Turning the adjusting nut of a piezo valve must not twist the ceramic actuator, so a thrust ball bearing sits between them. This piece joins bearing and actuator. Heights are from the actuator's top face.

- The actuator's top is flat, 11.5 mm in diameter, and its two wires leave at the centre.
- It stands in a tube of 11.7 mm bore that ends at 1.5 mm. The piece must not rest on the tube's end, even when the nut is adjusted by half a millimetre.
- The bearing has a 6 mm bore, 12 mm outside diameter and a lower race 1.2 mm thick. It must be centred and its race fully supported.
- A soft sleeve, 4 mm outside, protects the wires and must stay in place by itself.
- Load up to 800 N, straight down. Dry air.
- 4,000 a year.

The bearing race is 12 mm wide but the tube's bore only 11.7 mm, so one diameter cannot serve both. I turn a stepped piece from 303.

The lower part, 11.5 mm in diameter and 2.5 mm high, enters the tube and bears on the actuator's top. Above it a 12 mm collar, 1 mm thick, supports the full race. The collar's underside is 1 mm above the tube's end, which leaves room for adjustment.

A spigot 5.9 mm in diameter and 1.2 mm high centres the bearing and is no taller than its race. The wires pass through a 3.7 mm hole, which squeezes the 4 mm sleeve enough to hold it. On the 86 mm² that remains inside the lower edge's chamfer, 800 N gives 9.3 MPa on the actuator's face.

CAD program (build123d, mm):

```python
"""Bearing seat."""

from build123d import *

PIEZO_D = 11.5
THRUST_D = 12
THRUST_SPIGOT_D = 5.9
THRUST_SEAT_STEM, THRUST_SEAT_H, THRUST_SPIGOT, LEAD_HOLE = 2.5, 3.5, 1.2, 3.7
BREAK = 0.2
UP = (Align.CENTER, Align.CENTER, Align.MIN)


def rod(d, start, end, mode=Mode.ADD):
    with Locations((0, 0, start)):
        Cylinder(d / 2, end - start, align=UP, mode=mode)


def bore(d, start, end):
    rod(d, start, end, Mode.SUBTRACT)


def rims(builder, *places):
    """The round edges at each (diameter, height)."""
    return [edge for edge in builder.edges().filter_by(GeomType.CIRCLE) for d, z in places
            if abs(edge.radius - d / 2) < 0.001 and abs(edge.arc_center.Z - z) < 0.001]


top = THRUST_SEAT_H + THRUST_SPIGOT
with BuildPart() as seat:
    rod(PIEZO_D, 0, THRUST_SEAT_STEM)
    rod(THRUST_D, THRUST_SEAT_STEM, THRUST_SEAT_H)
    rod(THRUST_SPIGOT_D, THRUST_SEAT_H, top)
    chamfer(rims(seat, (PIEZO_D, 0), (THRUST_SPIGOT_D, top)), BREAK)
    bore(LEAD_HOLE, 0, top)

result = seat.part
```
